Fixed foot of a heavy robot; 500 a year. Heights are from its seat, bearings about the upright axis.

- Seat: steel plate, 1,104 mm across and 760 mm open inside, with M24 threads at (±486, ±107) and (±107, ±486). Two 12 mm dowels stand 15 mm out of it at (±486, 0).
- Top: a reducer's output, 460 mm across, face at 460 mm, with twelve M20 threads on a 360 mm circle, screwed from below. A 12 mm pin on that circle, at bearing 0°, sets its angle. Its open middle, 300 mm across, holds oil, which this part closes in and drains.
- A loose stop lever, bore 474.6 mm, 25 mm thick, turns round the top at 412 mm. A lug under the turning column drags it: the lug's finger sweeps right round from 412 mm up, as far as 316 mm out.
- Two crash buffers, 76 mm across, M12 studs, height 424.5 mm. Their soles lie 358 mm out along bearings 14° and -59°, and 108 mm beyond those lines. Each pushes with 150 kN.
- A sheet guard of 433 mm inner radius stands round it from 131 mm up.
- A cable duct's foot, 126 mm wide, sits at bearing -32°, 128 mm up. An earth bar stands 362 mm out on the same bearing, and a conduit clamp 335 mm out at bearing -103°, both 128 mm up.
- Truck forks, 125 × 50 mm, lift the whole robot here.
- Tilt 50 kNm; coolant mist.

A wide foot, a narrow tower and two side horns in one stiff piece suit a cored sand casting. Ductile iron also stands the knocks of forks and buffers.

The tower is about 506 mm outside and 460 mm inside at its root, so 50 kNm gives only 12 MPa. It is open below, so a wrench reaches the reducer's screws. Its top is milled round to 474 mm, which leaves a ledge for the lever.

The foot is 1,050 mm across and hollow under a 22 mm deck. Four pockets give room for the M24 heads, on pads 36 mm thick. Only the outer ring and the pads touch the plate, which keeps the milled area small.

Two cored tunnels, 150 × 62 mm, run right through for the forks. Each horn stands 50 mm thick behind its buffer and is cast into the tower, so the crash load goes straight into it.

CAD program (CadQuery, mm):

```python
"""Base frame."""

import math
import cadquery as cq

TRAVEL = {"A1": (37, -185, 185)}
OVERRUN = 1.5  # from the controller's limit to the buffer
STOCK = 4  # machining stock on castings
PITCH = {3: 0.5, 4: 0.7, 5: 0.8, 6: 1, 8: 1.25, 10: 1.5, 12: 1.75, 16: 2, 20: 2.5, 24: 3}
CLEARANCE = {3: 3.4, 4: 4.5, 5: 5.5, 6: 6.6, 8: 9, 10: 11, 12: 13.5, 16: 17.5, 20: 22, 24: 26}


def polar(radius, angle):
    return radius * math.cos(math.radians(angle)), radius * math.sin(math.radians(angle))


def facing(way, x=0, y=0, z=0):
    """The work plane through a point that looks along +X, -X, +Y, -Y, +Z or -Z."""
    normal = tuple((way[1] == axis) * int(way[0] + "1") for axis in "XYZ")
    return cq.Plane((x, y, z), (0, 1, 0) if way[1] == "X" else (1, 0, 0), normal).location


def flip(plane):
    return plane * cq.Location((0, 0, 0), (1, 0, 0), 180)


def spun(plane, angle):
    return plane * cq.Location((0, 0, 0), (0, 0, 1), angle)


def offset(plane, distance):
    return plane * cq.Location((0, 0, distance))


def circle_of(count, d, start=None):
    """A bolt circle; it straddles the x axis unless a start angle is given."""
    return [polar(d / 2, (180 / count if start is None else start) + 360 * k / count) for k in range(count)]


def grid_of(xs, ys):
    return [(x, y) for x in xs for y in ys]


def box_of(x0, x1, y0, y1, r):
    return [(x, y, r) for x, y in ((x0, y0), (x1, y0), (x1, y1), (x0, y1))]


CENTRE = [(0, 0)]


class Bolts:
    """A pattern of like screws; grip is the thickness that they clamp."""

    def __init__(self, spots, size, length, grip):
        self.spots, self.size, self.length, self.grip = spots, size, length, grip


class Reducer:
    """A two-stage cycloidal unit: the carrier's face at z = 0, the motor toward +z."""

    def __init__(self, carrier, recess, carrier_bolts, output):
        self.carrier, self.recess, self.carrier_bolts = carrier, recess, carrier_bolts
        self.output = output  # where the carrier's face lies along the joint's axis


R1 = Reducer(460, 300, Bolts(circle_of(12, 360), 20, 70, 40), 460)
PILOT = 6  # depth of the centring at each carrier
DOWEL_D = 12
DOWEL_L = 30
BUFFER_STUD = Bolts(CENTRE, 12, 18, 0)
FOOT_D, FOOT_RIM_H, DECK_D, DECK_Z = 1050, 28, 890, 130
BASE_WALL = 22
BOLT_OUT, BOLT_APART, POCKET_W, POCKET_BACK = 486, 107, 280, 448
BASE_BOLTS = Bolts(grid_of((-BOLT_OUT, BOLT_OUT), (-BOLT_APART, BOLT_APART)) + grid_of((-BOLT_APART, BOLT_APART), (-BOLT_OUT, BOLT_OUT)), 24, 65, 36)
BASE_DOWELS = grid_of((-BOLT_OUT, BOLT_OUT), [0])
DRAIN_D, DRAINS = 70, grid_of((-165, 165), (-280, 280))
TUNNEL = (255, 405, 48, 110)  # fork pockets: x from, to; z from, to
GUARD_R = 433
GUARD_T = 3
SOCKET_SIDE = -32  # bearing of the cable duct
GUARD_STARTS = (SOCKET_SIDE + 8.9, SOCKET_SIDE + 180.1)
GUARD_SCREW_ANGLES, GUARD_SCREW_Z = (12, 61, 110, 159), 146
GUARD_BOLT = Bolts(CENTRE, 6, 12, GUARD_T)
DUCT_OUT = 500
DUCT_W = 126
DUCT_FOOT_Z = DECK_Z - 2
DUCT_BOLTS, DUCT_DOWELS = Bolts(grid_of((398, 468), (-40, 40)), 10, 25, 8), grid_of((395, 468), [0])
FRAME_EARTH_AT = (420, 0)
EARTH_BAR_X = 362
EARTH_BAR_BOLTS = Bolts(grid_of([0], (-46, 46)), 6, 20, 10)
LEVER_SIDE = -22.5
LEVER_SEAT_D = 474
LEVER_Z = 412
LEVER_T = 25
LEVER_FLANK = 15
LEVER_SWING = TRAVEL["A1"][2] + OVERRUN - 180 + LEVER_FLANK
LEVER_KEEPER = Bolts(CENTRE, 8, 12, 0)
CRASH_D, CRASH_L, CRASH_OUT, A1_BUFFER_Z = 76, 140, 358, LEVER_Z + LEVER_T / 2
STOP_FINGER_W = 64
CLAMP_L = 90
CLAMP_W = 30
CLAMP_BOLTS = Bolts(grid_of([0], (-35, 35)), 6, 80, 68)


def turned(profile):
    """Revolves corners (diameter, z) about the z axis; a third number rounds that corner."""
    outline = rounded_polygon([(d / 2, *rest) for d, *rest in profile])
    return cq.Workplane("XZ").placeSketch(outline).revolve(360, (0, 0, 0), (0, 1, 0)).val()


def rounded_polygon(corners):
    """A polygon as a sketch; a third number is that corner's radius."""
    points = [c[:2] for c in corners]
    if sum(a[0] * b[1] - a[1] * b[0] for a, b in zip(points, points[1:] + points[:1])) < 0:
        points.reverse()
    shape = cq.Sketch().polygon([*points, points[0]])
    for x, y, radius in (c for c in corners if len(c) == 3):
        shape = shape.vertices(cq.NearestToPointSelector((x, y, 0))).fillet(radius).reset()
    return shape


def prism(corners, plane, height):
    return cq.Workplane().placeSketch(rounded_polygon(corners)).extrude(height).val().moved(plane)


def drafted(x0, x1, y0, y1, up, down, plane, r=8):
    """A cast block that narrows to both sides of the parting plane."""
    outlines = []
    for level in sorted({-down, 0, up}):
        less = abs(level) * DRAFT
        outline = rounded_polygon(box_of(x0 + less, x1 - less, y0 + less, y1 - less, r))
        outlines.append(outline.moved(cq.Location((0, 0, level))))
    return cq.Workplane().placeSketch(*outlines).loft(ruled=True).val().moved(plane)


def placed(tool, plane, spots):
    return cq.Compound.makeCompound([tool.moved(plane * cq.Location((*spot, 0))) for spot in spots])


def boss(d, depth, plane, spots=CENTRE, draft=3):
    """Cast bosses, d across at the plane and widening behind it."""
    cone = cq.Solid.makeCone(d / 2 + depth * math.tan(math.radians(draft)), d / 2, depth, cq.Vector(0, 0, -depth))
    return placed(cone, plane, spots)


DRAFT = math.tan(math.radians(2))
LEAD_IN = 0.8


def holes(plane, spots, d, depth, thread_d=0, thread_depth=0, reamed=False, point=140):
    """Like drilled holes under a work plane; depth is that of the full diameter."""
    tip = -depth - (d - 0.3 * reamed) / 2 / math.tan(math.radians(point / 2))
    wide, deep, d = (d, depth - 1, d - 0.3) if reamed else (thread_d, thread_depth, d)
    mouth = [(wide, 0), (wide, -deep), (d, -deep)] if wide else [(d, 0)]
    return placed(turned([(0, 0), *mouth, (d, -depth), (0, tip)]), plane, spots)


def seat(plane, d, height, spots=CENTRE, fit=False):
    """A round milled face or bore with its floor in the plane. A fit is finish-bored, with a lead-in."""
    mouth = [(d, height - LEAD_IN), (d + 2 * LEAD_IN, height)] if fit else [(d, height)]
    return placed(turned([(0, 0), (d, 0), *mouth, (0, height)]), plane, spots)


def flat(plane, length, width, r, height, spots=CENTRE):
    """A milled face or pocket with its floor in the plane and corners of radius r."""
    return placed(cq.Workplane().rect(length, width).extrude(height).edges("|Z").fillet(r).val(), plane, spots)


def ring(plane, bore, d, height, spots=CENTRE):
    """A milled ring with its floor in the plane: the ledge round a spigot, which has a lead-in."""
    return placed(turned([(bore, 0), (d, 0), (d, height), (bore - 2 * LEAD_IN, height), (bore, height - LEAD_IN)]), plane, spots)


def thread(plane, spots, size, depth, pitch=0):
    pitch = pitch or PITCH[size]
    return holes(plane, spots, round(size - pitch, 1), depth + 3 * pitch, size, depth)


def tapped(plane, bolts):
    return thread(plane, bolts.spots, bolts.size, math.ceil(bolts.length - bolts.grip + 2 * PITCH[bolts.size]))


def passing(plane, bolts, depth=0):
    return holes(plane, bolts.spots, CLEARANCE[bolts.size], (depth or bolts.grip) + 1)


def dowel_spot(unit):
    spots = unit.carrier_bolts.spots
    return [polar(math.hypot(*spots[0]), math.degrees(math.atan2(*spots[0][::-1])) - 180 / len(spots))]


def oil_port(plane, wall):
    return [seat(plane, 30, 8), thread(plane, CENTRE, 16, wall + 3, 1.5)]


def carrier_seat(unit, plane):
    """Pilot, dowel hole, bolt holes and oil port of a hub on a main reducer's carrier."""
    back = offset(flip(plane), unit.carrier_bolts.grip)
    return [seat(offset(plane, PILOT), unit.carrier + 60, STOCK), seat(plane, unit.carrier, PILOT, fit=True),
            passing(plane, unit.carrier_bolts, unit.carrier_bolts.grip + 3), holes(plane, dowel_spot(unit), DOWEL_D, DOWEL_L / 2 + 2, reamed=True),
            seat(back, 33, STOCK, unit.carrier_bolts.spots), *oil_port(back, unit.carrier_bolts.grip - 8)]


def clamp_seat(plane, height):
    return [flat(plane, CLAMP_W + 40, CLAMP_L + 40, 10, height), tapped(plane, CLAMP_BOLTS)]


def radial(radius, angle, z):
    """The work plane that touches a cylinder about the z axis."""
    return cq.Plane((*polar(radius, angle), z), (*polar(1, angle + 90), 0), (*polar(1, angle), 0)).location


def plug_port(plane, depth):
    """An oil way for a taper plug, which seals in its thread."""
    return [thread(plane, CENTRE, 16, 18, 1.5), holes(plane, CENTRE, 12, depth, point=118)]


A1_FACE = facing("+Z", z=R1.output)
DUCT_FOOT = spun(facing("+Z", z=DUCT_FOOT_Z), SOCKET_SIDE)
BASE_CLAMP = spun(facing("+Z", *polar(335, -103), DUCT_FOOT_Z), -193)
GUARD_SEATS = [radial(GUARD_R, start + angle, GUARD_SCREW_Z) for start in GUARD_STARTS for angle in GUARD_SCREW_ANGLES]
EARTH_BAR_SEAT = DUCT_FOOT * cq.Location((EARTH_BAR_X, 0, 0))
LEVER_FACE = spun(facing("+Z", z=LEVER_Z), LEVER_SIDE)
LEVER_KEEPERS = [radial(LEVER_SEAT_D / 2, angle, LEVER_Z + LEVER_T + 7) for angle in (60, 180, 300)]  # their heads keep the lever down
HORN_PLANS = {side: spun(facing("+Z"), LEVER_SIDE + side * (LEVER_SWING + LEVER_FLANK)) for side in (1, -1)}  # x lies along the lever's flank at its stop
HORN_ASIDE, HORN_T, HORN_Z, HORN_H = CRASH_L - STOP_FINGER_W / 2, 50, 318, 65
A1_BUFFERS = [HORN_PLANS[side] * facing(way, CRASH_OUT, side * HORN_ASIDE, A1_BUFFER_Z) for way, side in (("-Y", 1), ("+Y", -1))]
A1_DRAIN_SIDE, A1_DRAIN_DOWN = 120, 13
A1_DRAIN = radial(LEVER_SEAT_D / 2, A1_DRAIN_SIDE, R1.output - A1_DRAIN_DOWN)  # behind a guard shell
A1_SUMP = holes(A1_FACE, [polar(R1.recess / 2 - 9, A1_DRAIN_SIDE)], 12, A1_DRAIN_DOWN, point=118)  # joins the recess's cast floor to the drain
BASE_CUTS = [seat(facing("-Z"), FOOT_D + 60, STOCK), *carrier_seat(R1, A1_FACE), ring(LEVER_FACE, LEVER_SEAT_D, LEVER_SEAT_D + 20, R1.output + PILOT - LEVER_Z),
             seat(facing("+Z", z=BASE_BOLTS.grip), 50, 8, BASE_BOLTS.spots), passing(facing("+Z", z=BASE_BOLTS.grip), BASE_BOLTS),
             flat(DUCT_FOOT, 170, DUCT_W + 4, 10, 36, [(435, 0)]),
             *(thread(DUCT_FOOT, spots, size, BASE_WALL + 2) for spots, size in ((DUCT_BOLTS.spots, DUCT_BOLTS.size), ([FRAME_EARTH_AT], 8))),
             holes(DUCT_FOOT, DUCT_DOWELS, DOWEL_D, BASE_WALL + 2, reamed=True),
             tapped(EARTH_BAR_SEAT, EARTH_BAR_BOLTS), *clamp_seat(BASE_CLAMP, 20)]
BASE_DRILLING = [*(tapped(plane, GUARD_BOLT) for plane in GUARD_SEATS), holes(facing("-Z"), BASE_DOWELS, DOWEL_D + 0.2, DOWEL_L / 2 + 2, point=118),
                 *(tapped(plane, LEVER_KEEPER) for plane in LEVER_KEEPERS), *(tapped(plane, BUFFER_STUD) for plane in A1_BUFFERS), A1_SUMP, *plug_port(A1_DRAIN, 100)]


def base_body():
    """The base frame as moulded: flared foot with four bolt pockets, deck, guard rim, and the tower under the A1 reducer with the horns of its stop."""
    top, under, ceiling = R1.output + PILOT + STOCK, DECK_Z - BASE_WALL, R1.output - R1.carrier_bolts.grip - 2
    body = cq.Workplane(obj=turned([
        (0, -STOCK), (FOOT_D, -STOCK), (FOOT_D - 3, FOOT_RIM_H, 12), (DECK_D, DECK_Z, 8), (2 * GUARD_R, DECK_Z), (2 * GUARD_R - 1.2, DECK_Z + 30),
        (2 * GUARD_R - 16, DECK_Z + 30), (2 * GUARD_R - 100, DECK_Z), (506, DECK_Z, 14), (484, top), (0, top)]))
    for turn in range(0, 360, 90):
        side = spun(facing("+Z"), turn)
        body = body.union(drafted(400, FOOT_D / 2, -POCKET_W / 2 - 12, POCKET_W / 2 + 12, BASE_BOLTS.grip + 2 + STOCK, 0, offset(side, -STOCK), 20))
        body = body.cut(drafted(POCKET_BACK - 3, 600, -POCKET_W / 2 - 3, POCKET_W / 2 + 3, 0, DECK_Z - BASE_BOLTS.grip, offset(side, DECK_Z + 2), 30))
    near, far, back = CRASH_OUT - CRASH_D / 2, CRASH_OUT + CRASH_D / 2, HORN_ASIDE + HORN_T
    for side, plan in HORN_PLANS.items():  # each horn reaches under the lug's way, and rises outside it
        reach = [(235, -15), (far, HORN_ASIDE - 12, 12), (far, back, 12), (265, back, 40), (200, 130)]
        rise = [(near - 10, HORN_ASIDE), (far, HORN_ASIDE), (far, back, 12), (near - 10, back, 12)]
        for corners, height in ((reach, HORN_H), (rise, A1_BUFFER_Z + CRASH_D / 2 - HORN_Z)):
            body = body.union(prism([(u, side * v, *r) for u, v, *r in corners], offset(plan, HORN_Z), height))
    body = body.union(drafted(GUARD_R - 10, DUCT_OUT + 4, -DUCT_W / 2 - 4, DUCT_W / 2 + 4, DUCT_FOOT_Z + STOCK - 40, 0, offset(DUCT_FOOT, 40 - DUCT_FOOT_Z)))  # seat of the duct
    body = body.cut(boss(R1.recess, 18, facing("-Z", z=top - 18), draft=8))
    body = body.cut(boss(DRAIN_D, BASE_WALL + 2, facing("-Z", z=under - 1), DRAINS))

    # the hollow underside, less the walls of the fork pockets and the bolt pads
    hollow = cq.Workplane(obj=turned([
        (0, -STOCK), (975, -STOCK), (968, FOOT_RIM_H, 10), (850, under, 15), (462, under, 25), (430, ceiling, 12), (0, ceiling)]))
    for side in (-1, 1):
        x0, x1 = sorted((side * (TUNNEL[0] - 19), side * (TUNNEL[1] + 19)))
        hollow = hollow.cut(drafted(x0, x1, -560, 560, 0, under + 1 - TUNNEL[2] + 15, facing("+Z", z=under + 1)))
    for turn in range(0, 360, 90):
        hollow = hollow.cut(drafted(428, 560, -160, 160, 0, under + 10, offset(spun(facing("+Z"), turn), under), 20))
    return body.cut(hollow)


def base_rooms():
    inner, outer, low, high = TUNNEL
    return cq.Workplane().newObject([
        prism([(side * inner, low, 12), (side * outer, low, 12), (side * outer, high), (side * inner, high, 12)], facing("-Y", y=480), 960)
        for side in (-1, 1)])


machining = cq.Workplane().newObject([*BASE_CUTS, *BASE_DRILLING]).solids()
base = base_body().cut(base_rooms()).cut(machining)

result = base
```
